When a gantry's vertical ram overruns, a hydraulic shock absorber on it hits this fixed part: one absorber from above at the lower end of travel, another from below at the upper end.

- It mounts on an upright steel plate 30 mm thick, which may be drilled and reamed to suit
- Absorber axis: vertical, 42 mm from that plate; head 35 mm across
- The struck faces are level and 60 mm apart
- Blow: up to 2,100 J over a stroke of 75 mm, from either side
- The ram's side passes 80 mm from the plate
- It must come off for service and go back to the same place
- 20 a year

The blow averages 2,100 / 0.075 = 28 kN, and acts 42 mm out from the plate. It brings a shear force and a moment of 1.2 kN m, and I give each its own fastener.

One 16 mm dowel in the middle takes the shear: 28,000 / 201 = 139 MPa, which plain steel stands in shear. It also brings the block back to its place; the screws hold its angle, but don't find it. In 13.5 mm holes, 27 mm from the dowel, they let the block turn by 0.75 / 27, or 1.6°, either way, so the struck faces are set with a spirit level before the screws are tightened. Four M12 screws, 34 mm apart along the blow and 42 mm across, take the moment. The worst gets about 12 kN, far below its preload. The pattern is symmetrical, as blows come from both sides.

The block is 60 mm high, as the struck faces ask, 70 mm wide and 65 mm deep. The absorber's head reaches 59.5 mm from the plate, so it lands fully on steel, and 15 mm remain to the ram. The dowel may therefore stand no more than 14 mm out of the plate, or the block can't be drawn off it with the ram in place. It then presses on its hole with 28,000 / (16 × 14) = 125 MPa, which S355 stands. It is sawn from S355 flat bar, drilled, tapped 26 mm deep, reamed and zinc plated.

The part in CadQuery (millimetres):

```python
"""Z striker. A dowel takes the absorber's blow, and four screws its moment.

In use x points up, and the face at z = 65 lies against the upright plate.
"""

import cadquery as cq

Z_STRIKER = (60, 70, 65)
Z_STRIKER_HOLES = (34, 42)

top = Z_STRIKER[2]
result = (
    cq.Workplane("XY")
    .box(*Z_STRIKER, centered=(True, True, False))
    .faces(">Z")
    .workplane(origin=(0, 0, top))
    .rarray(*Z_STRIKER_HOLES, 2, 2)
    .circle(12 / 2)
    .cutBlind(-26)
    .faces(">Z")
    .workplane(origin=(0, 0, top))
    .circle(16 / 2)
    .cutBlind(-22)
)
```
